Upper deck of a small classroom robot car. Plan datum: middle of the wheel axle, y to the rear.

- Carries a battery holder, 62 (x) x 57 mm, centred at (0, -3.4). Its two M2.5 screws pass at (±22.8, -3.4).
- Two 1.3 mm leads drop from the holder's front wall at x = -15.2 ± 1.9, y about -30.
- Rests on three posts, 4.6 mm across flats with M3 threads, at (0, -37.2) and (±34.3, 11.5).
- Takes two M3 solder nuts with spigots 4.1 x 1.4 mm at (±11.6, -37.2).
- Pupils' add-ons need M3 holes at 15 mm pitch, used again and again.
- Room: x within ±55, y from -45 (an upright card stands in front) to 30.
- Load: 1 N of cells, plus the thumb that presses them in.
- 30,000 a year. The maker assembles educational electronics and has no money for another mould.

The deck is a flat plate with many holes, so I make it as a circuit board without a circuit: 1.6 mm FR4, routed, with no mould. The board process also gives pads to solder the two nuts to. Their 1.4 mm spigots stay inside the thickness.

Eight 3.2 mm add-on holes stand in two rows at x = ±45, outside the holder. Copper rings protect them from screw heads, and eight 0.5 mm plated holes round each tie the ring to both faces.

The plate is 97 mm wide over the wings and narrows to 62 behind them. At the front a tongue reaches y = -41, just far enough for the front post and the nuts' pads. A 7.4 x 5 mm slot under the holder's front edge passes both leads. There are also two 9 x 16.2 mm windows and two small 2.2 x 1 mm slots. The corners of the wings and the tongue are rounded to 2.5 mm for small hands.

The part in CadQuery (millimetres):

```python
"""Deck."""

import math

import cadquery as cq

SIDES = (1, -1)  # left, right
PCB = 1.6
M3_CLEAR = 3.2
NUT_HOLE = 4.2
POSTS = [(0, -37.2), *[(s * 34.3, 11.5) for s in SIDES]]
WING_X, WING_FRONT, WING_BACK, WING_R = 48.5, -35, 17, 2.5
TONGUE_X, DECK_WAIST, DECK_BACK = 24.5, 31, 25.5
TONGUE_Y = -41
RING_X = 45
RING_Y = -9
RING_PITCH = 15
RINGS = [(s * RING_X, RING_Y + (k - 1.5) * RING_PITCH) for s in SIDES for k in range(4)]
STITCHES, STITCH_R, STITCH_D = 8, 2.4, 0.5
WINDOW_AT, WINDOW = (35.7, -23.4), (9, 16.2)
TAB_AT, TAB_SLOT = (35.7, -3.9), (2.2, 1)
DECK_NUTS = [(s * 11.6, POSTS[0][1]) for s in SIDES]
LEAD_SLOT = (7.4, 5)
TRAY_Y = -3.4
TRAY_L = 57
BAY = 15.2
BAYS = [(k - 1.5) * BAY for k in range(4)]
M2_5_CLEAR = 2.9
TRAY_SCREWS = [(BAYS[0], TRAY_Y), (BAYS[3], TRAY_Y)]
TABS = [(s * TAB_AT[0], TAB_AT[1]) for s in SIDES]

half = [(TONGUE_X, TONGUE_Y), (DECK_WAIST, WING_FRONT), (WING_X, WING_FRONT), (WING_X, WING_BACK), (DECK_WAIST, WING_BACK), (DECK_WAIST, DECK_BACK)]
stitches = [
    (x + STITCH_R * math.cos(2 * math.pi * k / STITCHES), y + STITCH_R * math.sin(2 * math.pi * k / STITCHES))
    for x, y in RINGS
    for k in range(STITCHES)
]
window = cq.Sketch().rect(*WINDOW).vertices().fillet(0.5).reset()
lead_slot = cq.Sketch().rect(*LEAD_SLOT).vertices().fillet(1).reset()

deck = (
    cq.Workplane("XY")
    .polyline(half + [(-x, y) for x, y in reversed(half)])
    .close()
    .extrude(PCB)
)
deck = (
    deck.edges("|Z")
    .filter(lambda e: abs(e.Center().x) > WING_X - 1 or e.Center().y < TONGUE_Y + 1)
    .fillet(WING_R)
)
deck = deck.edges("|Z").filter(lambda e: abs(abs(e.Center().x) - DECK_WAIST) < 0.01).fillet(1)

deck = (
    deck.pushPoints([(s * WINDOW_AT[0], WINDOW_AT[1]) for s in SIDES])
    .placeSketch(window)
    .cutBlind(PCB)
    .pushPoints([(-BAY, TRAY_Y - TRAY_L / 2 + LEAD_SLOT[1] / 2)])
    .placeSketch(lead_slot)
    .cutBlind(PCB)
    .pushPoints(TABS)
    .slot2D(*TAB_SLOT, 90)
    .cutBlind(PCB)
)
for places, d in ((RINGS + POSTS, M3_CLEAR), (DECK_NUTS, NUT_HOLE), (TRAY_SCREWS, M2_5_CLEAR), (stitches, STITCH_D)):
    deck = deck.pushPoints(places).circle(d / 2).cutBlind(PCB)

result = deck
```
